Sixteen of these a year guide the moving plate of an air slide with 50 mm stroke. Take the housing's rear face as datum: the housing is 90 mm long, two PTFE-lined bushes of 8 mm bore lie between 60 and 90, and behind them is a clear way of 8.6 mm. Drawn in, the plate stands 10 mm off the front face; the rod enters an 8 mm seat 3 mm deep in it and is pulled home by an M4 screw that reaches 7.2 mm into its end, while someone must be able to stop it turning. At full stroke it carries up to 60 N across, 65 mm beyond the front face, and it must not stick out behind the housing.

The length follows from the drawn-in position: 90 of housing, 10 of gap and 3 of seat, less 1 mm so that the tail stays inside, make 102 mm. At full stroke the tail stands at 51, still 9 mm behind the rear bush, so both bushes always carry.

Bending at the front bush is 60 × 65 = 3,900 N·mm. On a section modulus of 49 mm³ that gives 80 MPa, and the rod bends about 0.20 mm at the load, 0.06 mm of it because it also bends over the 30 mm between the bushes' outer ends. Stiffness and wear therefore matter more than strength, and I use hardened shaft steel, ground and hard chromed. It is ground to 7.94 mm; 10 microns of chrome leave 0.04 mm of play.

The outer end is drilled 12 mm deep and tapped M4 for 9, more than the screw needs. Two flats, 7 mm across and 6.5 long, let a thin spanner hold the rod beside the plate. They end 3.5 mm from the plate, so they never enter a bush. Both ends have 0.5 mm chamfers.

CAD program (CadQuery, mm):

```python
"""Slide guide rod. Its tail is z = 0, 1 mm in front of the housing's rear face when drawn in; the plate's end is at +z."""

import math
import cadquery as cq

M4 = (4, 0.7)
M4_CORE = 3.3
DRILL_POINT = 140
LEAD_IN = 0.5
SLIDE_STROKE = 50
ROD = 8
ROD_PLAY = 0.06  # as ground; 10 microns of hard chrome leave 0.04
ROD_SEAT = 3  # depth of a rod's end in its plate
ROD_THREAD, ROD_DRILL = 9, 12
ROD_FLATS, ROD_FLATS_L = 7, 6.5  # a thin spanner holds the rod beside its plate
ROD_TAIL = 1  # guide rod's end inside the housing, drawn in
CLIP_GROOVE_W = 1.1
CLIP_LAND = 1.5
CAP_FLANGE, GLAND_FLANGE = 4.4, 6.4
NOSE_L = 4.5
BUMPER_T = 1
PISTON_L = 13
CLIP_DEPTH = CLIP_LAND + CLIP_GROOVE_W
CAP_SEAT, GLAND_SEAT = CLIP_DEPTH + CAP_FLANGE, CLIP_DEPTH + GLAND_FLANGE
PISTON_HOME = CAP_SEAT + NOSE_L + BUMPER_T
DEAD_LENGTH = PISTON_HOME + PISTON_L + BUMPER_T + NOSE_L + GLAND_SEAT
SLIDE_L = DEAD_LENGTH + SLIDE_STROKE
SLIDE_GAP = 10


def point_length(d):
    return d / 2 / math.tan(math.radians(DRILL_POINT / 2))


def turned(*outline):
    """A body of revolution about z from its (radius, z) outline."""
    return cq.Workplane("XZ").polyline(outline).close().revolve(360, (0, 0, 0), (0, 1, 0))


def tapped_hole(thread, length, core, depth):
    """What drill and tap take out below z = 0."""
    return turned((0, 0), (thread[0] / 2, 0), (thread[0] / 2, -length), (core / 2, -length), (core / 2, -depth), (0, -depth - point_length(core)))


def guide_rod_length(length, gap):
    return length + gap + ROD_SEAT - ROD_TAIL


length = guide_rod_length(SLIDE_L, SLIDE_GAP)

hole = tapped_hole(M4, ROD_THREAD, M4_CORE, ROD_DRILL)
flats = (
    cq.Workplane("XY", origin=(0, 0, length))
    .rarray(ROD_FLATS + ROD, 1, 2, 1)
    .rect(ROD, ROD)
    .extrude(-ROD_FLATS_L)
)
shaft = (
    cq.Workplane("XY")
    .circle((ROD - ROD_PLAY) / 2)
    .extrude(length)
    .edges("%CIRCLE")
    .chamfer(LEAD_IN)
    .cut(hole.translate((0, 0, length)))
    .cut(flats)
)

result = shaft
```
